Behind the fork face of a stacker, the forks' inner walls need a path into the carriage's two upright cheeks. Design the piece that gives it, across the truck at the rear ends of the forks.

Datum: fork tops z = 0, truck centre x = 0, fork face y = 0; mm.

Each fork is a downward channel, 60 deep, with its inner wall's face at x = ±95 and a 26 mm radius on its top edge. It ends 85 behind the fork face. The cheeks stand on the fork tops with their inner faces at x = ±168.75, and rise well above z = 100. A shelf 12.7 thick, lying at fork-top level between the cheeks, ends 72.3 behind the face.

With a full load each inner wall kicks up with as much as 34 kN. When lowered, the carriage comes down in front of a fixed tie 91 behind the face. 150 a year.

The 34 kN enters at x = 95 and leaves at the cheek, 74 further out. That is 2.5 kN m, so the piece must be deepest at the cheek. A flat plate standing across the truck puts its full depth in line with the force.

I cut it by laser from 12.7 mm S355 and weld it to the forks, the cheeks and the shelf. At the cheek it stands 85 above the fork tops: 2.5 kN m over 12.7 x 85²/6 gives about 165 MPa, which is why it isn't mild steel.

From there the top edge slopes down to z = 12.7 in the middle, level with the shelf, where little depth is needed. The lower part fills the space between the forks down to z = -60, so each wall is welded over its whole height. The notches follow the forks' 26 mm corners with 0.3 of gap.

The plate lies from 72.3 to 85 behind the face. It meets the shelf in front, ends flush with the forks, and passes the fixed tie with 6 to spare.

The model, in build123d:

```python
"""Heel plate. Drawn with the fork tops at z = 3090, and with y = 0 on its front face, 72.3 behind the fork face."""

import math
from functools import cache
from build123d import *

T8 = 7.94
T13 = 12.7
T32 = 31.75
LEG_X = 190
INNER = (129.6, 72, 12)  # depth, width, web
INNER_X = 246
WEB_IN = INNER_X - INNER[2] / 2
TRACK = TRACK_BORE, TRACK_D, TRACK_W = 45, 88.4, 30  # combined bearings guide mast and carriage: a main roller on the flange, and in its middle a side roller on the web
SIDE_RISE = 3
TRACK_PLAY = 0.5
TRACK_ROOM = TRACK_W + SIDE_RISE + TRACK_PLAY  # from a stub's shoulder to the web
CARRIAGE_NECK = 6
FORK_TOP = 3090
FORK_W = 190
FORK_H = 60
FORK_R = 18
FORK_LOW = FORK_TOP - FORK_H
CHEEK_X = WEB_IN - TRACK_ROOM - CARRIAGE_NECK  # outer face
HEEL_TOP = FORK_TOP + 85  # the plate's top edge at the cheeks


def outline(corners, plane=Plane.XY):
    """The face within corners (u, v) or (u, v, radius)."""
    spans = []
    for before, here, after in zip([corners[-1], *corners], corners, [*corners[1:], corners[0]]):
        p, r = Vector(*here[:2]), here[2] if len(here) > 2 else 0
        a, b = (Vector(*before[:2]) - p).normalized(), (Vector(*after[:2]) - p).normalized()
        half = math.radians(a.get_angle(b)) / 2
        spans.append((p + a * (r / math.tan(half)), p + (a + b).normalized() * (r / math.sin(half) - r), p + b * (r / math.tan(half))) if r else (p,))
    edges = []
    for span, after in zip(spans, [*spans[1:], spans[0]]):
        edges += [Edge.make_three_point_arc(*span)] if len(span) > 1 else []
        edges += [Edge.make_line(span[-1], after[0])] if (span[-1] - after[0]).length > 1e-6 else []
    return Face(Wire(edges)).moved(plane.location)


def mirrored(half):
    """The corners of a symmetric outline, from those of its +u half."""
    return [*half, *((-c[0], *c[1:]) for c in reversed(half) if c[0])]


def about(middle, size):
    return middle - size / 2, middle + size / 2


def plate(corners, t, plane=Plane.XY, mode=Mode.ADD, centred=False):
    extrude(outline(corners, plane.offset(-t / 2) if centred else plane), t, dir=plane.z_dir, mode=mode)


FORK_NOTCH, NOTCH_R = about(LEG_X, FORK_W + 0.6), FORK_R + T8


@cache
def make_heel_plate():
    wall, cheek = FORK_NOTCH[0], CHEEK_X - T32
    with BuildPart() as heel:
        plate(mirrored([(wall, FORK_LOW), (wall, FORK_TOP, NOTCH_R), (cheek, FORK_TOP), (cheek, HEEL_TOP), (cheek - 20, HEEL_TOP, 10), (60, FORK_TOP + T13, 20)]), T13, Plane.XZ)
    return heel.part


result = make_heel_plate()
```
